- Joins the hinge of a tipping tray with the crank drive that moves it, and keeps the forces between them off the chassis.
- Datum: chassis top at the robot's middle; x to the tipping side, y forward, z up, in mm.
- Hinge axis: x 146, z 63, along y. Two arms, outer faces at y 53 and 128, turn in flanged bushes, 12 outside with 1 mm flanges. Bearing blocks outside them need M3 threads at x 130 and 162.
- Crank housing: 42 diameter, axis x 52, z 57, front face at y 47.7; four M4 screws on a 35 circle, two 4 mm dowels 34 apart, shaft collar 19.5.
- End stop for the rear arm: M8 screw at x 103, z 47.9.
- M8 x 1 sensor facing the front arm: x 108, z 57.
- Link: at y 70; its end dips to the chassis around x 153.
- Chassis nuts, M4: (36, 66), (36, 115), (115, 66), (150, 115).
- Link pull: 438 N in mid-stroke, at the motor's peak torque. One robot needs one; 3,000 a year.

Hinge and crank pull against each other with 438 N. One U-shaped piece of 3 mm steel closes this force in itself, and the pull runs parallel to its cheeks, the way in which sheet is stiff. The link lies 20.8 mm inside the rear cheek's middle, though, so in mid-stroke the pull also twists that cheek with 9.1 N m, the way in which sheet is soft. Even if only the 42 mm of sheet under the crank housing took this, the shear would be about 75 MPa, against some 136 MPa at which mild steel yields. Laser and brake make it without press tools.

Towards the ends of the stroke the same torque pulls harder, since the crank's lever arm shrinks from 24 mm to 8.9 mm with the tray level and 5.1 mm at full tilt. If the tray jams there, peak torque pulls with about 1,190 or 2,070 N, and the same sum gives some 205 or 355 MPa: the rear cheek may yield. The drive must therefore limit the gearmotor's torque by the crank's angle, down to 3.9 N m with the tray level and 2.2 N m at full tilt. The pull then stays within 438 N, which still turns the tray with 17 N m; a 5 kg parcel in its middle takes 7 of them.

The rear cheek's outer face meets the crank housing at y 47.7. It runs the full length, from x 22 to 168, since it carries both hinge and drive. The front cheek carries only hinge and sensor, so it is full height only from x 92 on and a low web before that.

The hinge bores are drilled after bending, so that the bend's error does not put them out of line. The cheeks leave 0.15 mm of play at the front bush and 1.3 mm at the rear: the front sets the arms' place, and the rear takes up the tolerance.

A 24 x 10 mm window in the base lets the link dip. A larger window saves weight. Zinc protects the steel.

CAD program (OpenSCAD, mm):

```openscad
// Tilt frame.
//
// The origin lies on the chassis top, midway between the cheeks' outer faces: 89.925 mm in front of the robot's middle.
// Heights in the constants count from the floor, 25 mm under the chassis top.

$fn = 96;

HINGE_X = 146;
HINGE_Z = 88;
ARM_Y = [58, 123];
ARM_T = 10;
GEARMOTOR_AT = [52, 82];
GEARMOTOR_PCD = 35;
HOUSING_DOWEL_PITCH = 34;
HOUSING_LIP_D = 23;
CRANK_T = 8;
LINK_RELIEF_X = 153;
LINK_RELIEF = [24, 10, 2];  // the link's end dips into frame and chassis as it gives
BALL_SPACER = [8.2, 14, 3];
TRAY_STOP_AT = [103, 72.9];  // the rear arm meets this screw's head just under level, and its tail just past full tilt
BALL_W = 8;
FRAME_T = 3;
FRAME_X = [22, 168];
FRAME_TOP_Z = 104;
HINGE_SCREW_PITCH = 32;
BUSH_D = 12;
BUSH_FLANGE = 1;
HINGE_PLAY = [1.3, 0.15];  // free at the rear bush, set at the front one
HOME_AT = [108, 82];
CHASSIS_Z = 20;
CHASSIS_T = 5;
BASE_Z = CHASSIS_Z + CHASSIS_T;
DOWEL_D = 4;
FRAME_SCREWS = [[36, 66], [36, 115], [115, 66], [150, 115]];
CHEEK_Y = [for (i = [0, 1]) ARM_Y[i] + (2 * i - 1) * (ARM_T / 2 + HINGE_PLAY[i] + BUSH_FLANGE + FRAME_T)];  // outer faces
CRANK_Y = ARM_Y[0] + ARM_T / 2 - CRANK_T;
LINK_Y = CRANK_Y + CRANK_T + BALL_SPACER[2] + BALL_W / 2;

half = (CHEEK_Y[1] - CHEEK_Y[0]) / 2;
middle = (CHEEK_Y[0] + CHEEK_Y[1]) / 2;
top = FRAME_TOP_Z - BASE_Z;
eps = 0.01;


function unit(v) = v / norm(v);

// The arc that rounds corner p between its neighbours a and b.
function corner(a, p, b, r) =
    let (
        u = unit(a - p),
        v = unit(b - p),
        angle = acos(u * v) / 2,
        centre = p + unit(u + v) * r / sin(angle),
        from = p + u * r / tan(angle) - centre,
        start = atan2(from.y, from.x),
        sweep = (cross(u, v) < 0 ? 1 : -1) * (180 - 2 * angle),
        steps = ceil(abs(sweep) * $fn / 360)
    )
    [for (i = [0 : steps]) centre + r * [cos(start + sweep * i / steps), sin(start + sweep * i / steps)]];

// An outline through [x, y] or [x, y, corner radius].
module rounded_outline(points) {
    n = len(points);
    xy = [for (p = points) [p.x, p.y]];
    polygon([
        for (i = [0 : n - 1])
            each len(points[i]) == 3
                ? corner(xy[(i + n - 1) % n], xy[i], xy[(i + 1) % n], points[i][2])
                : [xy[i]]
    ]);
}

module rounded_rectangle(w, h, r) {
    offset(r = r) square([w - 2 * r, h - 2 * r], center = true);
}

// The bent sheet, with an inner bend radius of its thickness.
module channel() {
    module bend_centres() {
        translate([-half + 2 * FRAME_T, 2 * FRAME_T])
            square([2 * half - 4 * FRAME_T, top]);
    }

    translate([FRAME_X[0] - 1, 0, 0])
        rotate([90, 0, 90])
            linear_extrude(FRAME_X[1] - FRAME_X[0] + 2)
                difference() {
                    offset(r = 2 * FRAME_T) bend_centres();
                    offset(r = FRAME_T) bend_centres();
                }
}

module hinge_holes() {
    translate([HINGE_X, HINGE_Z - BASE_Z]) {
        circle(d = BUSH_D);
        for (s = [-1, 1])
            translate([s * HINGE_SCREW_PITCH / 2, 0]) circle(1.5);
    }
}

// Side view of the cheek at -y
module gearmotor_cheek() {
    difference() {
        rounded_outline([[FRAME_X[0], -eps], [FRAME_X[1], -eps], [FRAME_X[1], top, 3], [FRAME_X[0], top, 12]]);
        translate([GEARMOTOR_AT[0], GEARMOTOR_AT[1] - BASE_Z]) {
            circle(d = HOUSING_LIP_D);
            for (a = [45 : 90 : 315])
                rotate(a) translate([GEARMOTOR_PCD / 2, 0]) circle(2.25);
            for (s = [-1, 1])
                translate([s * HOUSING_DOWEL_PITCH / 2, 0]) circle(DOWEL_D / 2 + 0.15);
        }
        translate([TRAY_STOP_AT[0], TRAY_STOP_AT[1] - BASE_Z]) circle(4.1);
        hinge_holes();
    }
}

// Side view of the cheek at +y
module home_cheek() {
    difference() {
        rounded_outline([[FRAME_X[0], -eps], [FRAME_X[1], -eps], [FRAME_X[1], top, 3], [92, top, 10],
                         [76, 46 - BASE_Z, 6], [FRAME_X[0], 46 - BASE_Z, 5]]);
        hinge_holes();
        translate([HOME_AT[0], HOME_AT[1] - BASE_Z]) circle(4);  // M8 x 1
    }
}

module base_openings() {
    translate([74, 6]) rounded_rectangle(54, 40, 10);
    translate([LINK_RELIEF_X, LINK_Y - middle])
        rounded_rectangle(LINK_RELIEF[0], LINK_RELIEF[1], LINK_RELIEF[2]);
    for (p = FRAME_SCREWS)
        translate([p.x, p.y - middle]) circle(2.25);
}

difference() {
    intersection() {
        channel();
        union() {
            translate([0, eps, 0])
                rotate([90, 0, 0]) linear_extrude(half + 2 * eps) gearmotor_cheek();
            translate([0, half + eps, 0])
                rotate([90, 0, 0]) linear_extrude(half + eps) home_cheek();
        }
    }
    translate([0, 0, -eps]) linear_extrude(FRAME_T + 2 * eps) base_openings();
}
```
